This piece turns the corner between an arm's elbow joint and its forearm, with the cable inside. Origin: the middle of the joint's output face. z points into the piece, x along the forearm.

- Joint flange: 115.6 across, with a pilot 87.94 across that enters by 6.5. Ten M4 screws reach 6.2 in, on a 100 circle, every 30° except at −x and +x.
- An M3 × 16 countersunk screw comes in radially from −x at z = 4.5, to lock the flange's pilot.
- Forearm tube: 75 outside, 69.5 bore, starting at x = 70 on the line z = 56.15; bonded. An M3 screw 9 from its end points at the axis from midway between +y and −z.
- An M6 screw plug at (−48.9, 0, 42.6), its axis 60° from z toward −x.

Worst moment 235 N m. Splashes reach it. 3,000 a year.

The piece is a hollow bend that shrinks from 115 to 75.6 across. The room inside turns the corner too, so a steel core couldn't be pulled out. I cast A356 in a gravity die round a sand core, which is held by a print at each open end.

The wall is about 13.5 mm at the joint face, where the M4 threads go in, and thins to 6 mm round the bend, but to about 5 mm in its inner corner. Smooth sections between the two let the metal feed.

Port and spigot are milled: an 88 pilot bore, ten threads 8.5 deep, and the countersunk cross hole for the lock screw. The spigot is 69.4 across and 18 long, which leaves 0.05 mm all round for adhesive. Its M3 thread sets the tube's angle.

The spigot is the weakest section, 69.4 outside and 62 inside: 235,000 / 11,900 = 20 MPa, which is low for this alloy. The plug's M6 hole goes through the back of the bend.

CAD program (CadQuery, mm):

```python
"""Elbow."""

from math import cos, radians, sin
import cadquery as cq

ELBOW_REACH = 56.15  # elbow's output face to the forearm's axis: axis 5 then lies 109.15 beside axis 1
LARGE = dict(
    port_d=115,
    m=4, pcd=100, clock=(30, 60, 90, 120, 150, 210, 240, 270, 300, 330),  # the coupling
    coupling_length=10, pilot=88, lock_length=16,
)
BOND = 0.05
SKIRT = 6.5
FLANGE_T = 3
LOCK_AT = 4.5
LOCK_HEAD = 6.8
FORE_D, FORE_WALL, FORE_FROM, SPIGOT = 75, 3, 70, 18
ELBOW_SKIN = ((0, 0, 0, 57.5), (0, 10, 4, 57.3), (3, 25, 17, 55), (12, 40, 35, 50), (27, 51, 55, 44),
              (46, 55.7, 75, 39.5), (60, ELBOW_REACH, 86, 38), (FORE_FROM, ELBOW_REACH, 90, 37.8))  # x, z, tilt, radius
ELBOW_ROOM = (42.5, 43, 45, 43, 38, 33.5, 31, 30.5)  # radii inside, at the same sections
PLUG_D = 6
PITCH = {2: 0.4, 2.5: 0.45, 3: 0.5, 4: 0.7, 5: 0.8, 6: 1, 8: 1.25, 12: 1.5}


def polar(r, angle):
    return r * cos(radians(angle)), r * sin(radians(angle))


def tap_drill(m):
    return round(m - PITCH[m], 2 if m < 3 else 1)


def tapped(m, deep):
    """A blind tapped hole above z = 0: the thread, and two pitches of core hole over it."""
    end = deep + 2 * PITCH[m]
    core = tap_drill(m)
    return (
        cq.Workplane("XZ")
        .polyline([(0, 0), (m / 2, 0), (m / 2, deep), (core / 2, deep), (core / 2, end), (0, end + 0.3 * core)])
        .close()
        .revolve(360, (0, 0), (0, 1))
    )


def lock_hole(j):
    """The countersunk M3 thread of the alignment screw, from the port's -x side."""
    return (
        cq.Workplane("XZ", origin=(0.2 - j["port_d"] / 2, 0, LOCK_AT))
        .polyline([(j["lock_length"], 0), (j["lock_length"], 1.5), ((LOCK_HEAD - 3) / 2, 1.5),
                   ((LOCK_HEAD - 8) / 2, 4), (-6, 4), (-6, 0)])
        .close()
        .revolve(360, (0, 0), (1, 0))
    )


def port_thread(j):
    return j["coupling_length"] - FLANGE_T + 1.5


def bend_loft(rows):
    sections = []
    for x, z, tilt, r in rows:
        c, s = polar(1, tilt)
        plane = cq.Plane(origin=(x, 0, z), xDir=(0, 1, 0), normal=(s, 0, c))
        sections.append(cq.Workplane(plane).circle(r).val())
    return cq.Workplane(obj=cq.Solid.makeLoft(sections))


def fore_bore():
    return FORE_D - 2 * FORE_WALL + 0.5


def fore_plug():
    return fore_bore() - 2 * BOND


elbow_end = cq.Workplane("YZ", origin=(FORE_FROM, 0, ELBOW_REACH))

# spigot for the forearm tube
spigot = elbow_end.circle(fore_plug() / 2).extrude(SPIGOT).faces(">X").edges().chamfer(0.8)
elbow = bend_loft(ELBOW_SKIN).union(spigot)

# The room in the elbow
room = bend_loft([(*row[:3], r) for row, r in zip(ELBOW_SKIN, ELBOW_ROOM)])
spigot_bore = elbow_end.circle(ELBOW_ROOM[-1] + 0.5).extrude(SPIGOT + 20)
elbow = elbow.cut(room.union(spigot_bore))

# pilot bore, coupling threads, alignment screw
pilot_r = LARGE["pilot"] / 2
pilot_bore = (
    cq.Workplane("XZ")
    .polyline([(0, 0), (pilot_r + 0.5, 0), (pilot_r, 0.5), (pilot_r, SKIRT + 0.5), (0, SKIRT + 0.5)])
    .close()
    .revolve(360, (0, 0), (0, 1))
)
thread = tapped(LARGE["m"], port_thread(LARGE)).val()
threads = (
    cq.Workplane("XY")
    .pushPoints([polar(LARGE["pcd"] / 2, a) for a in LARGE["clock"]])
    .eachpoint(lambda loc: thread.moved(loc))
)
elbow = elbow.cut(pilot_bore).cut(threads).cut(lock_hole(LARGE))

plug_hole = (
    cq.Workplane(cq.Plane(origin=(-48.9, 0, 42.6), xDir=(0, 1, 0), normal=(-sin(radians(60)), 0, cos(radians(60)))))
    .circle(PLUG_D / 2)
    .extrude(14, both=True)
)
elbow = elbow.cut(plug_hole)

# The screw that clocks the forearm tube on the elbow, in line with the one at the wrist.
screw_hole = (
    cq.Workplane(cq.Plane(origin=(FORE_FROM + SPIGOT / 2, 0, ELBOW_REACH), xDir=(1, 0, 0), normal=(0, 1, -1)))
    .workplane(offset=FORE_D / 2 - 0.2)
    .circle(1.5)
    .extrude(-9)
)
elbow = elbow.cut(screw_hole)

result = elbow
```
